In our moving-iron ammeter a coil magnetises two pieces of iron, which push each other apart. You have the one that stays still.

Origin: the staff's axis at the mouth of the coil former's bore, depth measured inwards. The bore's radius is 6.6, narrowing to 6.4. At zero the moving vane lies along −y, out to 5.8, its near face at x = −0.64, between depths 2.2 and 23.7. It swings 90° toward −x, and 6° beyond either end.

The torque must still match a spring of 4.3 µN·m at the end of that swing, where plain repulsion has faded. Full scale is set on each meter by moving your part at least 0.5 mm each way along x and clamping it.

The former has a channel along −x, 4.3 wide, centred on y = −2.7, its floor at depth 0.3, with a 2.2 mm screw at x = −9. Build rate: 20,000 a year.

The iron must magnetise easily and lose its magnetism each half cycle, so I take electrical steel M400-50A, 0.5 thick, stamped, bent once and nickel plated.

A leg 4 wide hangs in the bore to depth 24.3, past the moving vane's end. Its near face is at x = 0.95, so the gap at zero is 1.6. The leg repels strongly at first and weakly once the moving vane has swung away.

The foot makes up for that. It runs out along −x, over the moving vane's path, 1.9 from that vane's end. Between the leg and the screw it is cranked 1 mm in y, toward the full-scale position, which also brings it into line with the channel.

A slot 2.4 wide lets the part slide 0.7 each way. Even slid fully out, the leg's corner is at radius 6.1, inside the bore. The bend's inner radius is 0.6, more than one thickness, to spare the steel.

The part in CadQuery (millimetres):

```python
"""Fixed vane. The leg repels the moving vane. The cranked foot lies 1.9 mm from that vane's end, and holds up the torque in the later half of the swing.

z points out of the bore, whose mouth lies at z = -0.5 (DECK_Z).
"""

import cadquery as cq

BEND_R = 0.6
BOSS_D = 4.6
DECK_Z = -0.5
BORE_D = 13.3
STAFF_L = 33
FIXED_T, FIXED_W, FIXED_X, FIXED_Y, FIXED_Z = 0.5, 4, 1.2, -3.7, -24.8
FOOT_SET, FOOT_CRANK = 1, (-0.5, -4.5)  # how far, and between which places, the foot is set toward full scale
FIXED_SCREW_X, FIXED_SLOT, FIXED_SLIDE = -9, 2.4, 1.4
FOOT_Y, FOOT_Z = FIXED_Y + FOOT_SET, DECK_Z - 0.3  # floor of the channel that guides the fixed vane
FIXED_END = FIXED_SCREW_X - (BOSS_D + FIXED_SLIDE) / 2


def strip(points, t, r):
    """The section of a strip, t thick, bent along points with an inner radius r."""
    (_, bottom), (x, z), (end, _) = points  # up the leg, then toward -x along the foot
    return (
        cq.Workplane("XZ")
        .moveTo(x - t / 2, bottom)
        .lineTo(x + t / 2, bottom)
        .lineTo(x + t / 2, z - t / 2 - r)
        .tangentArcPoint((-(r + t), r + t))
        .lineTo(end, z + t / 2)
        .lineTo(end, z - t / 2)
        .lineTo(x - t / 2 - r, z - t / 2)
        .tangentArcPoint((r, -r))
        .close()
    )


def fixed_blank(end):
    """The fixed vane's strip, from the end of its foot to x = end."""
    edge = [(end, FIXED_Y), (FOOT_CRANK[0], FIXED_Y), (FOOT_CRANK[1], FOOT_Y), (FIXED_END, FOOT_Y)]
    return (
        cq.Workplane("XY")
        .polyline([(x, y + FIXED_W / 2) for x, y in edge] + [(x, y - FIXED_W / 2) for x, y in edge[::-1]])
        .close()
        .moveTo(FIXED_SCREW_X, FOOT_Y)  # sliding the vane calibrates full scale
        .slot2D(FIXED_SLIDE + FIXED_SLOT, FIXED_SLOT)
    )


z = FOOT_Z + FIXED_T / 2
vane = (
    strip([(FIXED_X, FIXED_Z), (FIXED_X, z), (FIXED_END - 1, z)], FIXED_T, BEND_R)
    .extrude(BORE_D, both=True)
    .intersect(fixed_blank(FIXED_X + FIXED_T).extrude(STAFF_L, both=True))
)

result = vane
```
